Task: keep two rows of balls from rolling out at the inner end of a gripper's jaw. 1,000 pieces a year; grease, coolant and chips.

Datum: middle of the jaw's lower edge on that end, y across, z up.
- Jaw end: 15.4 mm wide and 12 mm high, with M2 threads at y ±4.2, z 4.6.
- The balls sit in plastic cages, which slide along both sides of the jaw and touch the stop lightly. Each cage is a strip between y 7.8 and 8.4 on its side, 5.6 mm high and centred at z 7, with a rib 2 mm high along its middle from y 7.35 to 8.85.
- The jaw is put into its housing from below with this stop already on, through a slot 17 mm wide. It then slides along the slot, so the stop must not touch the walls.
- The stop should not stand out beyond the jaw's top and bottom.

The load is only a light push from the cages, so a flat plate will do: stainless 304, 1.2 mm thick, which needs no coating against the coolant. It is cut by laser, then drilled and countersunk in a jig for two M2 screws.

The plate follows the jaw's end, 15.4 mm wide and 11.6 mm high, 0.2 mm inside the top and bottom edges. At z 7 a small ear on each side widens it to 16.5 mm. That covers each cage's strip by 0.45 mm and its rib by 0.9 mm, and still leaves 0.25 mm to each slot wall, so the jaw goes up through the slot with the stop in place. The ears are 2.8 mm high, enough to catch a cage at its middle.

CAD program (CadQuery, mm):

```python
"""Inner stop, drawn flat: x and y here are the brief's y and z, and z runs outward from the jaw's end."""

import cadquery as cq

SHEET = 1.2  # thickness
M2_CLEAR = 2.8
M2_HEAD = 4.5
BALL_Y = 8.1
BALL_Z = 4.5
JAW_W = 15.4
JAW_H = 12
JAW_PROUD = 2.5
STOP_SCREW_Z = 4.6
STOP_INSET = 0.2
STOP_R = 0.5
EAR_R = 1.4
INNER_SCREW_Y = 4.2  # 4.7 on the stop at the jaw's outer end, so that neither fits the wrong end
INNER_STOP_W = 16.5  # passes up through the slot
RACE_Z = JAW_PROUD + BALL_Z


def stop_screws(y):
    return [(y, STOP_SCREW_Z), (-y, STOP_SCREW_Z)]


INNER_SCREWS = stop_screws(INNER_SCREW_Y)
OUTER_STOP_W = 2 * (BALL_Y + EAR_R)


def stop_outline(width):
    """The jaw's section, with an ear in each ball groove."""
    outline = (
        cq.Sketch()
        .push([(0, JAW_H / 2)])
        .rect(JAW_W, JAW_H - 2 * STOP_INSET)
        .reset()
        .vertices()
        .fillet(STOP_R)
        .reset()
        .push([(0, RACE_Z)])
        .slot(2 * BALL_Y, 2 * EAR_R)
        .reset()
    )
    if width < OUTER_STOP_W:
        outline = outline.rect(width, 2 * JAW_H, mode="i")
    return outline.clean()


outline = stop_outline(INNER_STOP_W)
screws = INNER_SCREWS

plate = (
    cq.Workplane("XY")
    .placeSketch(outline)
    .extrude(SHEET)
    .faces(">Z")
    .workplane(origin=(0, 0, SHEET))
    .pushPoints(screws)
    .cskHole(M2_CLEAR, M2_HEAD, 90)
)

result = plate
```
